Compressed air enters our spray gun at the foot of the grip, and this part is the connection. The grip has a flat face with an M12 x 1 thread, 16 mm deep, in aluminium. Outside, the part must offer a G1/4 male thread with a 60 degree internal cone, for hoses that screw on directly or for a plug with a 12 mm deep thread.

Air is at 3.5 bar in use and 4 at most, up to 400 L/min measured as free air, and the pressure loss should be small. When a hose snags, it pulls 100 N sideways about 80 mm from the grip's face. Hoses are screwed on and off often, and the part must stay put in the grip when they are. Damp air, paint and thinner. 20,000 a year.

Steel hose nuts would soon wear an aluminium thread, so the G1/4 is cut on a separate brass nipple, turned from hexagon bar and nickel plated.

The bore is 7 mm, or 38 mm2. At 4.5 bar absolute 400 L/min shrinks to 89, which flows at about 38 m/s, slow enough for a short passage. The weakest section is the 10.6 mm relief next to the grip's face. Its section modulus is 95 mm3, so the snagged hose makes 100 x 80 / 95 = 84 MPa, well within brass.

The M12 x 1 end goes 14.5 mm in, so the shoulder lands before the thread runs out. A 19 mm hexagon, 5 mm thick, lets the user hold the nipple while he turns a hose nut. If he doesn't, a tight nut could unscrew the nipple from the grip, as both threads are right-handed. So the M12 x 1 thread is set in the grip with high-strength anaerobic threadlocker, with an activator because nickel slows its cure. It also seals the thread against the air. The G1/4 end stands 11 mm beyond the hexagon, and its mouth carries the 60 degree cone, 9.8 mm wide.

CAD program (CadQuery, mm):

```python
"""Air nipple."""

from math import cos, radians, tan
import cadquery as cq

# diameter and pitch
M12 = (12, 1)
G14 = (13.16, 1.337)


def male(thread, length, relief=1.5):
    """An outside thread up from its shoulder, with a chamfer at its tip and a relief at its shoulder."""
    d, pitch = thread
    root = round(d - 1.4 * pitch, 1)
    return (
        cq.Workplane("XY")
        .circle(root / 2).extrude(relief)
        .faces(">Z").workplane()
        .circle(d / 2).extrude(length - relief)
        .faces(">Z").chamfer((d - root) / 2)
    )


def hexagon(flats, height):
    """A hexagon with 30 degree chamfers."""
    face, corners = flats - 0.4, flats / cos(radians(30))
    middle = face / 2 + height / 2 / tan(radians(30))
    chamfers = (
        cq.Workplane("XZ")
        .polyline([(0, 0), (face / 2, 0), (middle, height / 2), (face / 2, height), (0, height)])
        .close()
        .revolve(360, (0, 0, 0), (0, 1, 0))
    )
    return cq.Workplane("XY").polygon(6, corners).extrude(height).intersect(chamfers)


AIR_NIPPLE_L = 16

# G1/4 air inlet with its 60 degree cone
result = (
    hexagon(19, 5)
    .union(male(M12, 14.5).rotate((0, 0, 0), (1, 0, 0), 180))
    .union(male(G14, AIR_NIPPLE_L - 5, 2).translate((0, 0, 5)))
    .faces(">Z").workplane()
    .cskHole(7, 9.8, 60)
)
```
